The fixed stage of a two-stage lift mast has an upright on each side, in which the moving stage rolls. Zero is the top of the base plate the upright stands on, and the rollers' line fore and aft.
- Rollers: Ø82 x 31 mm with 1 mm chamfers, at heights of 71 and 426 mm with the mast down. They rise 800 mm.
- At any height they form a couple of 12 kN each, one forward and one back. A side roller in each runs on the face beside it.
- Cross ties lie on the upright's rear edge at 0 to 286, 716 to 816 and 986 to 1,086 mm.
- On the outer side, a lift cylinder's clamp takes M6 screws at ±48 mm fore and aft, 749 and 793 mm high.
- The moving stage's head comes down to 1,299 mm.
- Indoor warehouse; 400 uprights a year.

At full lift the upper roller's centre is at 1,226 mm and its rim at 1,267, so the upright is 1,270 mm long. That stays 29 mm below the head.

A 114.3 mm mast channel with 15.9 mm walls is 82.55 mm high inside, so the Ø82 rollers run with 0.55 mm of play on the flanges, and the side rollers have the web. The couple, 12 kN x 355 mm = 4.3 kN m, bends it at 52 MPa. Under a roller the pressure is about 610 MPa, below the 820 at which S355 shakes down in line contact. So the rail is sawn to length and the tracks stay as rolled.

The clamp's four M6 threads are blind, 12 mm deep. At ±48 mm they sit over the flanges, where there is solid metal behind them, so no drill can break into a track.

The part in build123d (millimetres):

```python
"""Outer rail."""

from build123d import *

T19 = 19.05
RAIL_W, RAIL_H, RAIL_T, RAIL_LENGTH = 114.3, 50.8, 15.875, 1270  # the masts' channel
PITCH = {3: 0.5, 4: 0.7, 5: 0.8, 6: 1.0, 8: 1.25, 10: 1.5, 12: 1.75, 16: 2.0, 20: 2.5}
BASE_Z = 35
MAST_Z = BASE_Z + T19
STRAP_Z = 825
STRAP_SCREW_Y = 48
STRAP_SCREWS = [(y, z) for y in (-STRAP_SCREW_Y, STRAP_SCREW_Y) for z in (-22, 22)]
TOP = (Align.CENTER, Align.CENTER, Align.MAX)
RIGHT = (1, 0, 0)


def outline(corners):
    """A sketch through corners (u, v), rounded where one is (u, v, radius)."""
    with BuildSketch() as sketch:
        Polygon(*[c[:2] for c in corners], align=None)
        for corner in corners:
            if len(corner) > 2:
                fillet(sketch.vertices().sort_by_distance((*corner[:2], 0))[0], corner[2])
    return sketch.sketch


def face_at(point, outward):
    """A place on a face; its z points out of the face."""
    return Location(Plane(point, z_dir=outward))


def tapped(places, size, depth):
    """Blind threads, drilled three pitches deeper."""
    with Locations(*places):
        Cylinder(size / 2, depth, align=TOP, mode=Mode.SUBTRACT)
        Cylinder(round(size - PITCH[size], 1) / 2, depth + 3 * PITCH[size], align=TOP, mode=Mode.SUBTRACT)


def channel(width=RAIL_W):
    """The rail's section: its back on u = 0, its flanges toward -u."""
    half, inside = width / 2, width / 2 - RAIL_T
    return outline([(0, -half), (0, half), (-RAIL_H, half), (-RAIL_H, inside), (-RAIL_T, inside), (-RAIL_T, -inside), (-RAIL_H, -inside), (-RAIL_H, -half)])


with BuildPart() as rail:
    extrude(channel(), RAIL_LENGTH)
    tapped([face_at((0, y, STRAP_Z - MAST_Z + z), RIGHT) for y, z in STRAP_SCREWS], 6, 12)

result = rail.part
```
